Catches dead insects under a hanging outdoor lantern, comes off by hand for washing, and is the foot when the lantern stands on a table. Datum: axis at the cage's foot, z up, mm.

- Cage: foot Ø143.4 outside, bore Ø139, flange at z 11. Two opposite lugs in the bore, 5 wide, 2.2 high, 2.2 proud, centres at z 5.8; they carry the bowl.
- Guard inside the cage: Ø130, from z −9 to 10.5; screw heads down to z −11.5.
- Release: under a quarter turn, at 0.3 to 1 N·m, with no tools; it must not work loose in the wind.
- Standing load: about 10 N.
- Rain falls in and must not collect.
- Room: 95 below the datum.
- Make 100,000 a year.

The lugs suggest a bayonet, and a bayonet that clicks needs a springy plastic. Black flame-retardant polypropylene lets the spring be part of the moulding.

The body is a slice of a sphere of 72 mm radius, 47 mm deep, with a 2.2 mm wall. It widens all the way up, so it leaves the mould and washes out easily. Over the top 14 mm the wall thickens to about 4.8 mm at the rim, which will cool slowly and may show sink marks. The flat floor is about 93 mm across, and four 3 mm holes drain it. Flat on a table it would cover all four and rain could only seep out, so it stands on four feet 1.5 mm high. That leaves π × 3 × 1.5 = 14 mm² for water to spread from under each hole, twice the hole's own 7 mm². The feet are arcs near the floor's edge, with a 10 mm gap facing each hole. Four small studs on the same circle would drain as well, but the lantern would tip over a line 33 mm from its axis instead of 46. With its feet the bowl reaches 48.5 mm below the datum, of the 95 allowed.

A lip of Ø138.4 enters the cage with 0.3 mm play all round. Each of its two L-slots turns 28° to a dead stop, and the ledge above rests on the lug. A 1 mm tie behind the slot's entry joins the ledge's free end to the rest of the lip.

Below each slot an arm 3 mm deep carries a tooth that snaps in behind the lug. It bends about 0.9 mm at 19 mm from its root, or 1.1% strain. Each slot needs a slide in the mould. The release torque depends on friction and must be tested.

The model, in FreeCAD:

```python
"""Bowl. Origin at the underside of the floor, z up; the brief's datum, the cage's foot, is at z = 47."""

import math
import FreeCAD as App
import Part
from FreeCAD import Vector

WALL = 2.2
DRAFT = 1
BOWL_H, BALL_R, BALL_Z = 47, 72, 53.5
LIP_R = 69.2
LIP_T = WALL
LIP_H = 10.5
LEAD_IN = 0.7  # chamfers that centre the bowl on guard and cage
LUG_W = 5
LUG_H = 2.2
LUG_PLAY = 0.2
TWIST = 28
SLOT_AT, TIE_T, TIE_W = 4.5, 1, 16.5  # a tie behind each way in holds the ledge's end
ARM_ROOT, ARM_H, SLIT = 23, 3, 1.3  # the spring arm under each slot
DETENT, TOOTH_L, TOOTH_FLANKS = 0.9, 3.5, (50, 30)
DRAIN_D, DRAIN_R = 3, 35
FOOT_R, FOOT_W, FOOT_H, FOOT_GAP = 46, 1.5, 1.5, 10  # feet that hold the drains clear of a table
LIP_BORE = [(LIP_R - LIP_T - 0.3, BOWL_H - 14), (LIP_R - LIP_T, BOWL_H + LIP_H)]

ORIGIN, Z_AXIS = Vector(0, 0, 0), Vector(0, 0, 1)


def ring(points):
    """A profile of (radius, z) points revolved about the z axis."""
    profile = [Vector(r, 0, z) for r, z in points]
    return Part.Face(Part.makePolygon(profile + profile[:1])).revolve(ORIGIN, Z_AXIS, 360)


def prism(origin, points, length):
    """A profile of (y, z) points, set out from an origin and extruded along x."""
    profile = [origin + Vector(0, y, z) for y, z in points]
    return Part.Face(Part.makePolygon(profile + profile[:1])).extrude(Vector(length, 0, 0))


def edges_at(shape, z):
    """The edges that lie at a height."""
    return [e for e in shape.Edges if all(abs(v.Z - z) < 0.001 for v in e.Vertexes)]


def space_above(z):
    """A block that holds everything above a height."""
    return Part.makeBox(3 * BALL_R, 3 * BALL_R, 3 * BALL_R, Vector(-1.5 * BALL_R, -1.5 * BALL_R, z))


def bowl_body(inset=0):
    """A slice of a sphere."""
    ball = Part.makeSphere(BALL_R - inset, Vector(0, 0, BALL_Z)).rotated(ORIGIN, Z_AXIS, 45)
    body = ball.common(space_above(inset))
    return body.makeFillet(4 - inset, edges_at(body, inset))


def bayonet_slot():
    """The room of an L-slot through the lip: its ledge carries the bowl, and its floor is a spring arm whose tooth clicks in behind the lug."""
    shut, tip, way_in = -LUG_W / 2, LUG_W / 2 - LUG_PLAY, (LIP_R - LIP_T / 2) * math.sin(math.radians(TWIST))
    half_way_in = (LUG_W + 2.5) / 2
    room_h = LUG_H + 2 * LUG_PLAY
    tooth_h = LUG_PLAY + DETENT
    rise, fall = [tooth_h / math.tan(math.radians(a)) for a in TOOTH_FLANKS]
    slot = prism(
        Vector(LIP_R - 15, 0, BOWL_H + SLOT_AT),
        [
            (shut, -ARM_H - SLIT),
            (ARM_ROOT, -ARM_H - SLIT),
            (ARM_ROOT, -ARM_H),
            (tip, -ARM_H),
            (tip, 0),
            (tip + rise, tooth_h),
            (tip + TOOTH_L - fall, tooth_h),
            (tip + TOOTH_L, 0),
            (way_in + half_way_in, 0),
            (way_in + half_way_in, LIP_H - SLOT_AT),
            (way_in - half_way_in, LIP_H - SLOT_AT),
            (way_in - half_way_in, room_h),
            (shut, room_h),
        ],
        2 * LIP_R,
    )
    corners = [
        e for e in slot.Edges
        if e.BoundBox.XLength > 1
        and (abs(e.CenterOfMass.y - shut) < 0.01 or abs(e.CenterOfMass.y - ARM_ROOT) < 0.01)
    ]
    slot = slot.makeFillet(0.5, corners)
    bore = ring(LIP_BORE + [(0, z) for _, z in LIP_BORE[::-1]])
    return slot.cut(bore)


(foot_r, foot_z), (top_r, top_z) = LIP_BORE
draft_in = BOWL_H * math.tan(math.radians(DRAFT))
tie = ring([
    (foot_r - TIE_T, foot_z - 4),
    (foot_r + 0.3, foot_z - 4),
    (top_r + 1, top_z),
    (top_r - TIE_T, top_z),
]).common(prism(
    Vector(0, ARM_ROOT, foot_z - 5),
    [(0, 0), (TIE_W, 0), (TIE_W - draft_in, BOWL_H), (draft_in, BOWL_H)],
    LIP_R,
))

lip = ring(LIP_BORE + [
    (LIP_R - 0.15 - LEAD_IN, top_z),
    (LIP_R - 0.15, top_z - 1.5 * LEAD_IN),
    (LIP_R, BOWL_H),
    (LIP_R + 1, BOWL_H),
    (LIP_R + 1, BOWL_H - 2),
    (foot_r + 1, foot_z),
])

bowl = bowl_body().cut(space_above(BOWL_H))
bowl = bowl.makeFillet(0.6, edges_at(bowl, BOWL_H))
bowl = bowl.cut(bowl_body(WALL)).fuse(lip)

slot = bayonet_slot()
for angle in (90, 270):
    bowl = bowl.fuse(tie.rotated(ORIGIN, Z_AXIS, angle))
bowl = bowl.removeSplitter()
for angle in (90, 270):
    bowl = bowl.cut(slot.rotated(ORIGIN, Z_AXIS, angle))

lead_in = Part.makeCone(top_r - 2, top_r + LEAD_IN, LEAD_IN + 2, Vector(0, 0, top_z - LEAD_IN - 2))
bowl = bowl.cut(lead_in)

# A ring under the floor's edge, rooted in the floor and parted into four feet by a gap facing each drain.
feet = ring([
    (FOOT_R - FOOT_W, WALL / 2),
    (FOOT_R, WALL / 2),
    (FOOT_R - 0.1, -FOOT_H),
    (FOOT_R - FOOT_W + 0.1, -FOOT_H),
])
gap = prism(
    Vector(-BALL_R, 0, 0),
    [(-FOOT_GAP / 2, WALL), (FOOT_GAP / 2, WALL), (FOOT_GAP / 2 + 0.1, -WALL), (-FOOT_GAP / 2 - 0.1, -WALL)],
    2 * BALL_R,
)
feet = feet.cut(gap).cut(gap.rotated(ORIGIN, Z_AXIS, 90))

drain = Part.makeCylinder(DRAIN_D / 2, WALL + 1, Vector(DRAIN_R, 0, 0))
result = bowl.fuse(feet)
for angle in (0, 90, 180, 270):
    result = result.cut(drain.rotated(ORIGIN, Z_AXIS, angle))
result = result.removeSplitter()
Part.show(result)
```
